Please design the lid for the back of a hollow contact housing in a mains connector. Soft plastic is then moulded against it, at up to 10 MPa, and none may get inside.

Take the connector's axis as datum, with z toward earth. The housing's rim leaves an opening 22.6 mm wide at z = 0, from z = -7.9 to 7.5, with 1.1 mm corners. Its sides lean inward by 1° away from z = 0. The opening is 2 mm deep, and at its bottom lie the ends of the walls between the contact cavities, which are 6 mm high. Three insulated cores, 3 mm across, run straight through at (±3.625, -4) and (2.875, 4). They are crimped to their contacts before the housing goes on.

A contact may push on the lid with 20 N. The housing is of glass-filled PBT and runs at 70 °C; flame rating V-0. Yearly need: 100,000.

Melt can enter at two places, round the edge and along the cores, so both are made tight. The plate is 0.03 mm larger than the opening on each side and is pressed in. Its three holes are 2.94 mm across and squeeze the 3 mm insulation.

It is one undivided plate, since a split across the holes would be a third leak. The cores are therefore threaded through it before they are crimped.

At 2 mm thick it fills the rim flush. It rests on the ends of the cavity walls, so melt pressure presses it onto its seat, and it spans only 6 mm between supports. The same plate stops the contacts when a blade pushes them.

The material is the housing's own glass-filled V-0 PBT, so both grow alike with heat. It is injection moulded in a plain tool of two halves, with the sprue on the back, clear of the pressed edge and the sealing face.

The model, in FreeCAD:

```python
"""Housing cover."""

import math

import FreeCAD as App
import Part
from FreeCAD import Vector

DRAFT = 1
POLE_PITCH, EARTH_OFFSET = 13, 8
POLE_X, POLE_Z = POLE_PITCH / 2, EARTH_OFFSET / 2
POLES = [(POLE_X, -POLE_Z), (-POLE_X, -POLE_Z), (0, POLE_Z)]  # line, neutral and earth of the C19
CORE_D = 3
CONDUCTOR_D = 1.25
CRIMP_L = 4
WINGS_Y = 23.4
FLOOR_X = 3.5
CRIMP_X = FLOOR_X - CONDUCTOR_D / 2
PLAY = 0.1
TIGHT = 0.03
HOUSING_W, HOUSING_TOP, HOUSING_BOTTOM, HOUSING_R = 24.4, 8.4, -8.8, 2
COVER_Y, COVER_T, RIM = WINGS_Y + CRIMP_L + PLAY, 2, 0.9


def slope(degrees):
    return math.tan(math.radians(degrees))


def section(y, w, top, bottom):
    """An outline across an end, whose sides have draft from the parting at z = 0."""
    side = [(w / 2 - abs(z) * slope(DRAFT), z) for z in (bottom, 0, top)]
    points = [Vector(x, y, z) for x, z in side + [(-x, z) for x, z in side[::-1]]]
    return Part.makePolygon(points + points[:1])


C19_CRIMPS = [(x - CRIMP_X if x > 0 else x + CRIMP_X, z) for x, z in POLES]  # x and z of the three cores; those of line and neutral lie inward of their poles


def cover_seat(tight=0.0):
    """The room for the cover within the housing's rim."""
    rim = RIM - tight
    outline = section(COVER_Y, HOUSING_W - 2 * rim, HOUSING_TOP - rim, HOUSING_BOTTOM + rim)
    seat = Part.Face(outline).extrude(Vector(0, COVER_T, 0))
    corners = [
        e for e in seat.Edges
        if abs(e.tangentAt(e.FirstParameter).y) > 0.99 and abs(e.CenterOfMass.z) > 1
    ]
    return seat.makeFillet(HOUSING_R - rim, corners)


def make_housing_cover():
    """Keeps the melt out: it is pressed into the rim, the melt pushes it onto the ends of all walls, and its holes squeeze the cores' insulation."""
    cores = [
        Part.makeCylinder(CORE_D / 2 - TIGHT, COVER_T, Vector(x, COVER_Y, z), Vector(0, 1, 0))
        for x, z in C19_CRIMPS
    ]
    return cover_seat(TIGHT).cut(cores)


result = make_housing_cover()
Part.show(result)
```
